This part closes the upper end of a panelboard's breaker space and carries the top of its front cover. Measure from the face of the mounting pan, the centre line, and the upper end of three live bars.

- The bars lie within 27.5 mm of the centre line, 29 to 101 mm above the pan. Keep earthed metal 25.4 mm away through air.
- The pan has M6 threads 222 mm either side, 17 and 33 mm beyond the bar ends.
- The cover needs M6 threads 191 mm either side, 27 mm beyond the bar ends, in a face 131.5 mm above the pan.
- Further out than 217 mm, the cover's border comes back to 111 mm above the pan.

A hand on the cover can press up to 200 N onto one cover screw. The part must earth the cover. Indoor use, 2,000 a year.

One bent channel does both jobs: a foot on the pan, a wall across the breaker space, and a flange under the cover. At 2,000 a year it is punched on a turret from 2.5 mm DC01 and bent, with no die of its own. Threads and earth points are masked from the powder coat.

The wall's outer face stands 46 mm beyond the bars. The foot, 38 mm deep, comes back to 8 mm from their ends, but lies 26.5 below them, so the gap is √(8² + 26.5²) = 27.7 mm.

The foot is 466 mm wide to reach its screws. Above 30 mm the part narrows to 398, inside the cover's raised face.

The cover threads are collars drawn from the flange. With 200 N on one screw, 16.5 mm of lever and about 24.5 mm of flange working, bending is about 130 MPa. That is below yield, about 180, but has to be tested.

The model, in build123d:

```python
"""End barrier, lying on its back: x runs across from the centre line, y up the panel from the wall's outer face,
which is 46 mm beyond the bar ends, and z toward the front from the face of the pan."""

from build123d import *

SIDES = (-1, 1)
SHEET = 1.5  # box and dead front; every steel bend has an inside radius of one thickness
PLATE = 2.5  # pan and what stands on it
CLEAR = {4: 4.5, 5: 5.5, 6: 6.6, 8: 9, 10: 11}  # clearance holes, by size of thread
TAPPED_COLLAR = {4: 1.4, 5: 2, 6: 2.4}  # how far it stands behind its sheet
PAN_Y = 151  # names in _Y and _Z are places in the box: Y back from its open face, Z up from its bottom
PAN_Z = 448
FACE_Y = 15
SCREW_REACH = 299
SCREW_X = 191
SEAT_DEEP = 3
SEAT_H = PAN_Y - FACE_Y - SEAT_DEEP - SHEET
END_Z, END_W, END_FOOT_W, END_FOOT, END_FLANGE = 766, 398, 466, 38, 30
END_SHOULDER = [(END_FOOT_W / 2, 15), (END_W / 2, 30)]
END_SCREWS = [(s * 222, END_Z - y) for s in SIDES for y in (13, 29)]
END_SEATS = [(s * SCREW_X, PAN_Z + SCREW_REACH - END_Z) for s in SIDES]
DOWN = (Align.CENTER, Align.CENTER, Align.MAX)


def across(x=0):
    """The plane of a section (y, z) that is extruded along x."""
    return Plane.YZ.offset(x)


def along(y=0):
    """The plane of a section (x, z) that is extruded along y."""
    return Plane.XZ.offset(-y)


def folded(plane, points, thick, radius=None):
    """Section of bent sheet: one face runs through the points, and the metal lies to their left."""
    radius = radius or thick
    face = [Vector(*p) for p in points]
    ways = [(b - a).normalized() for a, b in zip(face, face[1:])]
    lefts = [Vector(-w.Y, w.X) for w in ways]
    other = [p + (a + b) * (thick / (1 + a.dot(b))) for p, a, b in zip(face, lefts[:1] + lefts, lefts + lefts[-1:])]
    with BuildSketch() as section:
        Polygon(*face, *other[::-1], align=None)
        for k in range(1, len(face) - 1):
            inner, outer = (other[k], face[k]) if ways[k].dot(lefts[k - 1]) > 0 else (face[k], other[k])
            fillet(section.vertices().sort_by_distance(inner)[0], radius)
            fillet(section.vertices().sort_by_distance(outer)[0], radius + thick)
    return plane * section.sketch


def mirrored(points):
    """The points of a symmetric section, from those of its right half."""
    return [(-x, y) for x, y in points[::-1]] + points


def holes(places, d, plane=Plane.XY, reach=300):
    """Round holes square to the plane, which reach so far to either side of it."""
    with Locations(plane), Locations(*places):
        Cylinder(d / 2, 2 * reach, mode=Mode.SUBTRACT)


def collars(places, d, thick, plane=Plane.XY):
    """Tapped collars drawn backward out of a sheet whose front is the plane."""
    with Locations(plane.offset(-thick)), Locations(*places):
        Cylinder((d + thick) / 2, TAPPED_COLLAR[d], align=DOWN)
    holes(places, d, plane, thick + TAPPED_COLLAR[d])


with BuildPart() as barrier:
    extrude(folded(across(), [(-END_FOOT, 0), (0, 0), (0, SEAT_H), (-END_FLANGE, SEAT_H)], PLATE), END_FOOT_W / 2, both=True)
    with BuildSketch(along()):
        outline = [(END_FOOT_W / 2, 0), *END_SHOULDER, (END_W / 2, SEAT_H)]
        Polygon(*mirrored(outline), align=None)
    extrude(amount=END_FOOT, mode=Mode.INTERSECT)
    holes([(x, z - END_Z) for x, z in END_SCREWS], CLEAR[6])
    collars(END_SEATS, 6, PLATE, Plane.XY.offset(SEAT_H))

result = barrier.part
```
